Halfway up a draw-out circuit breaker, a shelf ties the side plates together, steadies the mechanism and carries the trip unit. x is from the middle, depth from the shelf's front face, height from the mechanism frames' tops, on which it lies.

- Side plates: 490 mm apart, with holes at depths 26 and 118, 15 below.
- Frames: held at x ±42, depths 108 and 126. Their front ends, within x ±30, reach forward past the shelf up to 11 below.
- Trip unit, under 2 kg: feet at x 10 and 90, depth 98.
- Front: covers at x ±148 and ±234, 22 below; cover pillars at x ±110, 23 below; a coil plate at x 58 and 86, 18 below.
- Four wire bundles, 10 mm thick, pass through. Wires are held on the shelf by four tie mounts with M4 screws, at x -120, 0 and 110, depth 132, and at x -50, depth 41, and by three cable ties looped through it at x -185, 170 and 135, depths 118, 114 and 36.
- A pull on the charging handle brings up to 250 N forward from the frames. Each opening brings more: a shock absorber on the right frame stops the poles' 21 J within 9.5 mm, which pushes that frame forward with about 2200 N on average.
- The poles behind begin at depth 145. Their levers, at x 0 and ±160, swing through under the shelf's rear edge, up to 35 below. 600 a year.

Things fasten to this shelf from above, from the front and from both sides, so I make it a tray with its four edges folded down. It is 490 x 145 mm, laser cut from 3 mm DC01, folded, tapped and zinc plated. At 600 a year, straight bends need no press tool.

The load doesn't set the thickness. Even if the shelf took all 2200 N of an opening in the middle of its span, that would give about 26 MPa in the flat sheet (2200 x 490/4 over 10,500 mm³), far below DC01's yield point. The threads do: 3 mm holds nearly four turns of M5, enough for covers and coil plate. At the side plates the shelf has holes for pressed-in M6 nuts, which grip deeper and take screws from outside.

The front flange is the deepest, 35 mm, because it holds the lowest screws. An opening in it lets the frames' front ends through with 4 mm above them.

Four 16 mm holes take grommets, so that the sheet's edges can't chafe the wires.

The model, in build123d:

```python
"""Shelf. Its front face is at y = 4, and its underside, on the mechanism frames' tops, at z = 344."""

import math
from build123d import *

UP = (0, 0, 1)
SIDES = (-1, 1)
O = (0, 0)


def polar(centre, radius, angle):
    return centre[0] + radius * math.cos(math.radians(angle)), centre[1] + radius * math.sin(math.radians(angle))


def heading(a, b):
    return math.degrees(math.atan2(b[1] - a[1], b[0] - a[0]))


def grid(us, vs):
    return [(u, v) for u in us for v in vs]


def both(size, middle=0):
    return middle - size, middle + size


def row(count, pitch, middle=0):
    return [middle + (k - (count - 1) / 2) * pitch for k in range(count)]


CLEAR = {3: 3.4, 4: 4.5, 5: 5.5, 6: 6.6, 8: 9, 10: 11, 12: 13.5}
CLINCH = {5: (6.4, 8.7, 2), 6: (8.7, 11, 4)}  # self-clinching nuts: shank, body, height
POLE_PITCH = 160
POLES = row(3, POLE_PITCH)
SHELF_MOUNTS = grid((-120, 0, 110), [136])
ALARM_MOUNT = (-50, 45)
BRIDGE_PITCH = 11
SHELF_BRIDGES = {"left": (-185, 122), "right": (170, 118), "under": (135, 40)}
GROMMETS = [(-55, 80), (140, 70), (175, 40), (220, 70)]
SIDE_IN = 245
FRAME_T = 3
FRAME_BEND = 2
PAN_Y = (4, 149)
SHELF_TOP = 347
SHELF_SCREWS = grid((30, 122), [329])
CHEEK_HEADS = grid([42], (112, 130))
COIL_PLATE_SCREWS = grid((58, 86), [326])
PANEL_SCREWS = grid((*both(234), *both(148)), [322])
COVER_Z = 205
PILLAR = (110, 116)
PILLARS = grid(both(PILLAR[0]), both(PILLAR[1], COVER_Z))
UNIT_FEET = grid((10, 90), [102])


def rect(us, vs, radius=0):
    with BuildSketch() as sketch:
        with Locations((sum(us) / 2, sum(vs) / 2)):
            width, height = abs(us[1] - us[0]), abs(vs[1] - vs[0])
            RectangleRounded(width, height, radius) if radius else Rectangle(width, height)
    return sketch.sketch


def repeat(shape, points):
    with BuildSketch() as sketch:
        with Locations(*points):
            add(shape)
    return sketch.sketch


def discs(diameter, points=(O,)):
    with BuildSketch() as sketch:
        with Locations(*points):
            Circle(diameter / 2)
    return sketch.sketch


def turn_at(a, b, c):
    return (heading(b, c) - heading(a, b) + 180) % 360 - 180


def outline(*corners):
    """A face through corners (u, v), or (u, v, radius) where one is rounded."""
    runs = []
    for k, corner in enumerate(corners):
        before, after = corners[k - 1], corners[(k + 1) % len(corners)]
        if len(corner) == 2:
            runs.append([corner])
            continue
        turn, way, radius = turn_at(before, corner, after), heading(before, corner), corner[2]
        square = math.copysign(90, turn)
        centre = polar(polar(corner, -radius * math.tan(math.radians(abs(turn) / 2)), way), radius, way + square)
        runs.append([polar(centre, radius, way - square + turn * share) for share in (0, 0.5, 1)])
    with BuildSketch() as sketch:
        with BuildLine():
            for k, run in enumerate(runs):
                if math.dist(runs[k - 1][-1], run[0]) > 1e-6:
                    Line(runs[k - 1][-1], run[0])
                if len(run) == 3:
                    ThreePointArc(*run)
        make_face()
    return sketch.sketch


def folded(thickness, radius, *path):
    """The section of a sheet along its middle line, with an inner radius at each bend."""
    edges = {}
    for side in SIDES:
        edge = [polar(path[0], thickness / 2, heading(*path[:2]) + 90 * side)]
        for a, b, c in zip(path, path[1:], path[2:]):
            turn = turn_at(a, b, c)
            corner = polar(b, thickness / 2 / math.cos(math.radians(turn / 2)), heading(a, b) + turn / 2 + 90 * side)
            edge.append((*corner, radius if turn * side > 0 else radius + thickness))
        edges[side] = [*edge, polar(path[-1], thickness / 2, heading(*path[-2:]) + 90 * side)]
    return outline(*edges[-1], *edges[1][::-1])


def sketch_plane(axis, at):
    """Sketches across x are drawn in (y, z), across y in (x, z), across z in (x, y)."""
    return {"x": Plane.YZ.offset(at), "y": Plane.XZ.offset(-at), "z": Plane.XY.offset(at)}[axis]


def pad(sketch, axis, start, end, draft=0, mode=Mode.ADD):
    """Extrudes a sketch along an axis into the part being built; with draft it narrows toward the end."""
    with BuildPart() as feature:
        extrude(sketch, amount=abs(end - start), dir=UP, taper=draft)
    forward = (end > start) != (axis == "y")
    add(sketch_plane(axis, start) * (feature.part if forward else feature.part.mirror(Plane.XY)), mode=mode)


def cut(sketch, axis, start, end, draft=0):
    pad(sketch, axis, start, end, draft, Mode.SUBTRACT)


def drill(diameter, points, axis, start, end):
    cut(discs(diameter, points), axis, start, end)


def tray(half, ys, z, thickness, radius, front, rear, ends):
    """A sheet at height z (its middle) with four flanges, which reach the heights front, rear and ends."""
    a, b, x, bend = ys[0] + thickness / 2, ys[1] - thickness / 2, half - thickness / 2, thickness + radius
    pad(folded(thickness, radius, (a, front), (a, z), (b, z), (b, rear)), "x", *both(half - bend - 1))
    pad(folded(thickness, radius, (-x, ends), (-x, z), (x, z), (x, ends)), "y", ys[0] + bend + 1, ys[1] - bend - 1)


front, top = ("y", PAN_Y[0], PAN_Y[0] + FRAME_T), ("z", SHELF_TOP - FRAME_T, SHELF_TOP)
with BuildPart() as piece:
    tray(SIDE_IN, PAN_Y, SHELF_TOP - FRAME_T / 2, FRAME_T, FRAME_BEND, 312, 322, 319)
    cut(rect((-96, 40), (300, 337), 3), *front)
    cut(repeat(rect(both(16), (300, 336), 3), grid(POLES, [0])), "y", PAN_Y[1] - FRAME_T, PAN_Y[1])
    drill(5, [*PANEL_SCREWS, *PILLARS[1::2], *COIL_PLATE_SCREWS], *front)
    drill(CLINCH[6][0], SHELF_SCREWS, "x", *both(SIDE_IN))
    drill(CLEAR[6], [(side * x, y) for x, y in CHEEK_HEADS for side in SIDES], *top)
    drill(6, UNIT_FEET, *top)
    drill(16, GROMMETS, *top)
    drill(4, [*SHELF_MOUNTS, ALARM_MOUNT], *top)
    drill(CLEAR[5], [(x, hole) for x, y in SHELF_BRIDGES.values() for hole in both(BRIDGE_PITCH / 2, y)], *top)

result = piece.part
```
